Rimless eyeglasses rest on the nose by two soft pads. This part holds the left pad's loop behind the titanium bridge.

- Datum: the arm's root, 1.0 mm inside the bridge's rear face. It leaves the bridge straight rearward.
- The top of the loop lies 8.8 mm behind the root, 1.6 mm outboard and 6.3 mm below it. The loop hangs downward, leaning 14 degrees outboard and 10 degrees rearward. It closes round the arm's end.
- The lens's edge stands 2.2 mm outboard of the root, and its back is 3.1 mm behind the root. Keep clear of it.
- It carries half the weight of the glasses, 0.1 N.
- An optician sets height and width with pliers, and the arm must then stay as set.
- Sweat and skin grease. 30,000 a year.

Pliers must bend it and daily wear must not, which suits a soft round wire. I take titanium grade 2, because it welds to the titanium bridge and stands sweat. At 1.1 mm diameter it yields at about 275 x 0.131 = 36 N mm. With the loop 8.8 mm behind the root, that is 4 N, far above the 0.1 N it carries.

The wire is bent on a CNC machine, with one bend only. It first runs 3.3 mm straight back, which takes it past the lens's rear face at 3.1 mm before it turns. Then it curves down through 80 degrees at a radius of 5.2 mm, in a plane tilted 14 degrees outboard, so that it points the way the loop hangs. The last 2.6 mm is straight; 0.4 mm of it passes the loop's top, which gives the weld some length on both sides.

CAD program (CadQuery, mm):

```python
"""Left pad arm."""

import math

import cadquery as cq

WIRE_D = 1.1
ARM_FLARE = 14
ARM_RUN, ARM_BEND, ARM_R, ARM_DROP, ARM_LAP = 3.3, 80, 5.2, 2.2, 0.4


def arm_path():
    """The left arm's centre line, from its root."""
    flare = math.radians(ARM_FLARE)
    bend = math.radians(ARM_BEND)
    plane = cq.Plane(
        origin=(0, 0, 0),
        xDir=(-1, 0, 0),
        normal=(0, -math.cos(flare), -math.sin(flare)),
    )
    return (
        cq.Workplane(plane)
        .moveTo(0, 0)
        .lineTo(ARM_RUN, 0)
        .threePointArc(
            (ARM_RUN + ARM_R * math.sin(bend / 2), ARM_R * (1 - math.cos(bend / 2))),
            (ARM_RUN + ARM_R * math.sin(bend), ARM_R * (1 - math.cos(bend))),
        )
        .polarLine(ARM_DROP + ARM_LAP, ARM_BEND)
        .wire()
        .val()
    )


ARM_LINE = arm_path()


def make_left_pad_arm():
    return cq.Workplane("YZ").circle(WIRE_D / 2).sweep(ARM_LINE)


result = make_left_pad_arm()
```
